Two of these make the head of a grabber: one shell, and the same shell turned over. Datum: midway between the jaw pivots; x back, y across, z from the seam, in mm.

- Jaws with 7 mm bores and hubs 15.2 high turn at (0, ±28), each round a 3 mm rivet.
- A slider, 11.4 high, moves back 8.7. Its 4 × 16 pins start at (6, ±12), stand out at both faces and need guiding and a front stop. Its stem is 11.1 wide and ends at x 34 at rest.
- A 10 mm spring runs from there to x 76.8, and pushes back with 15 N. A 1.5 mm cable runs through it.
- A 14 mm square tube with 2 mm corners starts at x 79. It has 5 mm holes at x 90 and 113 in its top and bottom.

Each pivot takes up to 290 N, and the tube may be tugged with 100 N. The head is never opened again. 400,000 a year.

One mould can serve both halves if everything that mates across the seam is paired about the centre line. So a 2 mm dowel on one side faces a socket on the other, and a pointed weld ridge, 0.4 mm high, faces a flat rim.

The head stays shut for life, so I weld it ultrasonically, and ABS welds well. It is moulded with a straight draw and 2.2 mm walls, and the pair is 20 mm thick.

Hollow 6.8 mm bosses carry the jaws, and the rivets pull them together at the seam. The drive pins run in closed tracks whose front ends stop the slider. Ribs 11.5 mm apart guide its stem and the front of the spring, and a 2.2 mm wall ahead of the tube takes the spring's push.

The neck holds 46 mm of tube in a socket that the weld closes 0.06 mm tight. Two 4.8 mm pegs in each shell enter the tube's holes and take the tug.

The model, in CadQuery:

```python
"""Head shell."""

import cadquery as cq
from math import acos, atan2, cos, pi, radians, sin, sqrt, tan

DRAFT, RIB_DRAFT = 1, 0.6
SHUT_OFF = 3  # the lean of edges along which a mould's halves shut on each other
SLOPE, RIB_SLOPE, SHUT_SLOPE = tan(radians(DRAFT)), tan(radians(RIB_DRAFT)), tan(radians(SHUT_OFF))
WALL, RIB = 2.2, 1.4
PLAY = 0.2
TIGHT = 0.06
RIVET_HOLE = 3.2
JOURNAL_BORE = 7  # the levers turn on hollow bosses, which the rivets draw together
CABLE_D = 1.5
JOURNAL_D = JOURNAL_BORE - PLAY
TUBE_W, TUBE_R = 14, 2
TUBE_X, TUBE_L, TUBE_WALL, PEG_HOLE, PEGS_X = 79, 510, 1, 5, (90, 113)
HEAD_L, HEAD_H, HEAD_EDGE = 125, 20, 3.5
NECK_END, NECK, SHOULDER = cq.Vector(HEAD_L + 1, 9.5), cq.Vector(69, 10), cq.Vector(8, 37)
PIVOT_Y, EAR_R, EAR_EDGE, MOUTH_R, MOUTH_ANGLE = 28, 6, 0.8, 45, 25
DOWEL_X, DOWEL_Y, DOWEL_D, DOWEL_L = 37, 12.6, 2, 3
DIRECTOR_H, DIRECTOR_ANGLE = 0.4, 90  # the ultrasonic weld's energy director
GUIDE_X, GUIDE_W, SEAT_L = (31, 50), 11.5, 1.5  # ribs round slider and spring, and the spring's seat
FLOOR, PEG_D = HEAD_H / 2 - WALL, PEG_HOLE - PLAY
PIN_X, PIN_Y, PIN_D, PIN_L = 6, 12, 4, 16  # ISO 2338 pins, captive between the shells' tracks
TRACK_WALL, OVERTRAVEL = 1.8, 1.2
SLIDER_H = 11.4
SLIDER_BACK = 28
SPRING_X = PIN_X + SLIDER_BACK
COLLAR_X = 532
COLLAR_L = 26
SLEEVE_HOLE, BELL_R, BELL_L = 7.8, 30, 10  # the sleeve's mouth flares, and steers the cable to the trigger
FLANGE_T = 3.5
HANDLE_X = COLLAR_X + COLLAR_L
FLANGE_X = TUBE_X + TUBE_L - HANDLE_X
BELL_AT, WRAP_R = cq.Vector(FLANGE_X + FLANGE_T - BELL_L, -SLEEVE_HOLE / 2 - BELL_R), BELL_R + CABLE_D / 2
TRIGGER_AT = cq.Vector(69, 0)
TRIGGER_SWING = 33  # shuts the jaws; 12 degrees more, or 3 mm of cable, are left for stretch and tolerances
HOOK = cq.Vector(-11, -11)


def cable_wrap(swing):
    """How far the cable bends in the sleeve's mouth, and its length from the throat to the hook."""
    a = radians(swing)
    hook = cq.Vector(HOOK.x * cos(a) - HOOK.y * sin(a), HOOK.x * sin(a) + HOOK.y * cos(a))
    span = TRIGGER_AT + hook - BELL_AT
    wrap = pi / 2 - atan2(span.y, span.x) - acos(WRAP_R / span.Length)
    return wrap, wrap * WRAP_R + sqrt(span.Length**2 - WRAP_R**2)


(_, TAIL), (_, TAIL_SHUT) = cable_wrap(0), cable_wrap(TRIGGER_SWING)
STROKE = TAIL_SHUT - TAIL

neck = cq.Edge.makeLine(NECK_END, NECK)
flare = cq.Edge.makeTangentArc(NECK, NECK - NECK_END, SHOULDER)


def post(d, x, y, start, end):
    """A drafted boss or hole: d across at z = start, and wider toward z = end."""
    height = abs(end - start)
    return cq.Solid.makeCone(
        d / 2, d / 2 + height * RIB_SLOPE, height, cq.Vector(x, y, start), cq.Vector(0, 0, end - start)
    )


def rib(x0, x1, y0, y1, start, end):
    """A drafted rib: that rectangle at z = start, and wider toward z = end."""
    grow = (end - start) * RIB_SLOPE
    top = cq.Plane(((x0 + x1) / 2, (y0 + y1) / 2, end), (1, 0, 0), (0, 0, -1))
    return (
        cq.Workplane(top)
        .rect(x1 - x0 + 2 * grow, y1 - y0 + 2 * grow)
        .extrude(end - start, taper=RIB_DRAFT)
    )


def rod(d, x0, x1):
    """A round bar or bore along x."""
    return cq.Workplane("YZ", origin=(x0, 0, 0)).circle(d / 2).extrude(x1 - x0)


def trimmed(body, x, z, normal):
    """What lies on the normal's side of a leaning plane through (x, z)."""
    plane = cq.Plane((x, 0, z), (0, 1, 0), normal)
    return body.intersect(cq.Workplane(plane).rect(2 * HEAD_L, 2 * HEAD_L).extrude(2 * HEAD_L))


def head_outline(inset):
    """The Y, run on past the ears."""
    ahead = SHOULDER + flare.tangentAt(1) * (5 * EAR_R)
    outline = (
        cq.Workplane("XY")
        .moveTo(NECK_END.x, NECK_END.y)
        .lineTo(NECK.x, NECK.y)
        .tangentArcPoint((SHOULDER.x, SHOULDER.y), relative=False)
        .lineTo(ahead.x, ahead.y)
        .lineTo(ahead.x, -ahead.y)
        .lineTo(SHOULDER.x, -SHOULDER.y)
        .tangentArcPoint((NECK.x, -NECK.y), relative=False)
        .lineTo(NECK_END.x, -NECK_END.y)
        .close()
    )
    return outline.offset2D(-inset, "intersection") if inset else outline


def head_body(inset=0):
    return (
        head_outline(inset)
        .extrude(HEAD_H / 2 - inset, taper=DRAFT)
        .faces(">Z")
        .edges("not |Y")
        .fillet(HEAD_EDGE - inset)
    )


def head_room():
    """The chamber, the spring's seat, the cable's hole and the socket, which the weld shuts tight on the tube"""
    chamber = trimmed(head_body(WALL), TUBE_X - WALL - SEAT_L, 0, (-1, 0, -SLOPE))
    seat = trimmed(rod(GUIDE_W, SPRING_X, TUBE_X), TUBE_X - WALL, GUIDE_W / 2, (-1, 0, -SLOPE))
    socket_h = (TUBE_W - TIGHT) / 2
    profile = cq.Sketch().trapezoid(TUBE_W + TIGHT, socket_h, 90 - RIB_DRAFT).vertices(">Y").fillet(TUBE_R)
    socket = (
        cq.Workplane("YZ", origin=(TUBE_X - 1, 0, socket_h / 2))
        .placeSketch(profile)
        .extrude(HEAD_L - TUBE_X + 2)
    )
    socket = trimmed(socket, TUBE_X, TUBE_W / 2, (1, 0, -SLOPE))
    return chamber.union(seat).union(rod(2 * CABLE_D, SPRING_X, TUBE_X + 1)).union(socket)


def energy_director():
    """A pointed ridge under one rim of the head, which melts into the flat rim of the other shell"""
    seam = cq.Wire.assembleEdges([neck, flare])
    start, end = seam.positionAt(0.02), seam.positionAt(0.97)
    path = (
        cq.Workplane("XY")
        .moveTo(start.x, start.y)
        .lineTo(NECK.x, NECK.y)
        .tangentArcPoint((end.x, end.y), relative=False)
        .wire()
    )
    half = DIRECTOR_H * tan(radians(DIRECTOR_ANGLE / 2))
    return (
        cq.Workplane(cq.Plane(start, (0, 0, -1), NECK - NECK_END))
        .polyline([(0, WALL / 2 - half), (DIRECTOR_H, WALL / 2), (0, WALL / 2 + half)])
        .close()
        .sweep(path, transition="transformed")
    )


def head_ends():
    """All that lies between the mouth, ears and shoulders in front and the neck's end behind."""
    ear_r = EAR_R + FLOOR * (SHUT_SLOPE - SLOPE)  # at the floor, the ears are flush with the jaws' hubs
    ear_x, ear_y = -ear_r / tan(radians(45 - MOUTH_ANGLE / 2)), PIVOT_Y + ear_r
    lean = radians(MOUTH_ANGLE)
    tip_x, tip_y = -ear_r * cos(lean), PIVOT_Y - ear_r * sin(lean)
    mouth_y = MOUTH_R * sin(lean)
    mouth_x = ear_x + (ear_y - mouth_y) * tan(lean)
    ears = (
        cq.Workplane("XY")
        .moveTo(HEAD_L / 2, ear_y)
        .lineTo(0, ear_y)
        .tangentArcPoint((tip_x, tip_y), relative=False)
        .lineTo(mouth_x, mouth_y)
        .tangentArcPoint((mouth_x, -mouth_y), relative=False)
        .lineTo(tip_x, -tip_y)
        .tangentArcPoint((0, -ear_y), relative=False)
        .lineTo(HEAD_L / 2, -ear_y)
        .close()
        .extrude(HEAD_H / 2, taper=SHUT_OFF)
    )
    shoulders = (
        cq.Workplane("XY", origin=((SHOULDER.x + HEAD_L) / 2, 0, 0))
        .rect(HEAD_L - SHOULDER.x, 4 * ear_y)
        .extrude(HEAD_H / 2, taper=SHUT_OFF)
    )
    return shoulders.union(ears)


def tracks(wall):
    """Both drive pins' tracks, grown by a wall."""
    return (
        cq.Workplane("XY", origin=(PIN_X + (track - PIN_D) / 2, 0, SLIDER_H / 2 + PLAY))
        .pushPoints([(0, PIN_Y), (0, -PIN_Y)])
        .slot2D(track + 2 * wall, PIN_D + PLAY + 2 * wall)
        .extrude((PIN_L - SLIDER_H) / 2)
    )


track = PIN_D + STROKE + OVERTRAVEL
shell = head_ends().faces(">Z").edges().fillet(EAR_EDGE)
shell = shell.intersect(head_body()).cut(head_room())

# pegs in the tube's holes
pegs = (
    cq.Workplane("XY", origin=(0, 0, (TUBE_W - 3 * TUBE_WALL) / 2))
    .pushPoints([(x, 0) for x in PEGS_X])
    .circle(PEG_D / 2)
    .extrude(3 * TUBE_WALL)
)
shell = shell.union(pegs)

# the drive pins' tracks, whose ends are their stops, and ribs round slider and spring
shell = shell.union(tracks(TRACK_WALL)).cut(tracks(0))
for y in (GUIDE_W / 2, -GUIDE_W / 2 - RIB):
    shell = shell.union(rib(*GUIDE_X, y, y + RIB, PLAY, FLOOR + 1))
shell = shell.union(rib(GUIDE_X[0], TUBE_X - WALL - 1, -RIB / 2, RIB / 2, (GUIDE_W + PLAY) / 2, FLOOR + 1))
for y in (PIVOT_Y, -PIVOT_Y):
    shell = shell.union(post(JOURNAL_D, 0, y, 0, FLOOR + 1))
    shell = shell.cut(post(RIVET_HOLE, 0, y, HEAD_H / 2, 0))

# dowel and weld ridge on one side meet socket and rim of the shell that is turned over
shell = shell.union(post(DOWEL_D + 2 * RIB, DOWEL_X, DOWEL_Y, 0, FLOOR + PLAY))
shell = shell.union(post(DOWEL_D, DOWEL_X, DOWEL_Y, -DOWEL_L, 0))
shell = shell.union(post(DOWEL_D + 2 * RIB, DOWEL_X, -DOWEL_Y, 0, FLOOR + PLAY))
shell = shell.cut(post(DOWEL_D + PLAY, DOWEL_X, -DOWEL_Y, 2 * DOWEL_L, 0))
shell = shell.union(energy_director())

result = shell
```
